Behind the ring of rubber pads on a dolly's track lie sprockets, a chain and axle ends. A cover on the outboard side keeps hands and stones out and gives the product its face.

Datum: the large wheel's axis, and the plane in which the pads' outer ends run, counting outward.
- The opening inside the pads is bounded by a 106 mm radius round the wheel and a 55 mm radius round the idler, 329 mm away. The idler moves up to 2 mm in and 10 mm out.
- Three posts, 16 mm across with M8 threads, end 43.5 mm out. One is on the wheel's axis; two are 218 mm toward the idler, 27 mm either side of the line.
- Nothing may reach further out than 75 mm.
- Sun, rain, knocks and cleaning.
- It comes off for chain service.
- 500 a year.

A part almost half a metre long, at 500 a year, does not pay for an injection mould. I form it from ASA sheet over a raised tool. ASA keeps its colour in the sun and needs no paint.

The rim follows the opening: 105 mm radius at the wheel and 55 mm at the idler, on centres 337 mm apart. The idler's travel sets that length. Centres of 319 mm would stop about 10 mm short of the idler's end, and 20 mm short once the idler is right out, and fingers could reach the running chain through that gap. With 337 mm the rim stops 2 mm short at most, and with the idler further in it passes outside the pads' rounded edges. The shell is 45 mm deep with a 2.5 mm wall, so its inside rests on the posts with the rim 1 mm clear of the pads' plane.

The walls slope by 20 degrees, so the shell leaves the tool easily and the sheet thins less at the corners. The top edge has a 10 mm radius for the same reason. A step at the rim, 4 mm wide and 7 high, stiffens the free edge.

Three 9 mm holes are drilled after trimming. With M8 screws they leave play for the sheet's shrinkage and for heat.

The model, in build123d:

```python
"""Track cover. The wheel's axis is z, which points outward from the rim at z = 0, 1 mm outside the pads' plane; x points to the idler."""

import math
from build123d import *

X = Vector(1, 0, 0)
Z = Vector(0, 0, 1)
UP = (Align.CENTER, Align.CENTER, Align.MIN)
COVER_DEPTH = 45
COVER_WALL = 2.5
COVER_DRAFT = 20
COVER_EDGE = 10
COVER_FRONT_R, COVER_REAR_R, COVER_CENTRES, COVER_LIP = 101, 51, 337, (4, 7, 3)  # the centres suit the idler right out; the step at the rim: width, height, edge radius
COVER_SCREWS = [Vector(0, 0), Vector(218, -27), Vector(218, 27)]


def at(point, along=Z, toward=None):
    """A place whose z points along, and whose x points toward."""
    return Location(Plane(origin=Vector(point), x_dir=toward, z_dir=along))


def plain(point, along, d, depth):
    return {"kind": "plain", "at": Vector(point), "along": Vector(along), "d": d, "depth": depth}


def drill(holes):
    """Cuts a table of holes into the part that is being built."""
    for hole in holes:
        with Locations(at(hole["at"], hole["along"])):
            if hole["kind"] == "cone":
                Cone(hole["d"] / 2, hole["to"] / 2, hole["depth"], align=UP, mode=Mode.SUBTRACT)
            else:
                Cylinder(hole["d"] / 2, hole["depth"], align=UP, mode=Mode.SUBTRACT)
            if hole.get("drilled"):
                Cylinder(hole["core"] / 2, hole["drilled"], align=UP, mode=Mode.SUBTRACT)
            if hole["kind"] == "sunk":
                Cone(hole["head"] / 2, 0, hole["head"] / 2, align=UP, mode=Mode.SUBTRACT)


def teardrop(big, big_r, small, small_r):
    """Two circles and their tangents."""
    along = (small - big).normalized()
    turn = math.degrees(math.acos((big_r - small_r) / (small - big).length))
    up, down = along.rotate(Axis.Z, turn), along.rotate(Axis.Z, -turn)
    with BuildSketch() as shape:
        with BuildLine():
            ThreePointArc(big + up * big_r, big - along * big_r, big + down * big_r)
            Line(big + down * big_r, small + down * small_r)
            ThreePointArc(small + down * small_r, small + along * small_r, small + up * small_r)
            Line(small + up * small_r, big + up * big_r)
        make_face()
    return shape.sketch


def cover_form(inset=0, skirt=0):
    """The solid form of a track cover, smaller all round by inset, and drawn on below its rim by skirt."""
    slope = math.radians(COVER_DRAFT)
    grow = skirt * math.tan(slope) - inset / math.cos(slope)
    with BuildPart() as form:
        for wider, high, edge in (COVER_LIP, (0, COVER_DEPTH, COVER_EDGE)):
            with BuildSketch(Plane.XY.offset(-skirt)):
                add(teardrop(Vector(0, 0), COVER_FRONT_R + wider + grow, X * COVER_CENTRES, COVER_REAR_R + wider + grow))
            extrude(amount=high - inset + skirt, taper=COVER_DRAFT)
            fillet(form.faces().sort_by(Axis.Z)[-1].edges(), edge - inset)
    return form.part


COVER_HOLES = [plain(screw + Z * COVER_DEPTH, -Z, 9, COVER_WALL) for screw in COVER_SCREWS]

with BuildPart() as cover:
    add(cover_form())
    add(cover_form(COVER_WALL, 1), mode=Mode.SUBTRACT)
    drill(COVER_HOLES)

result = cover.part
```
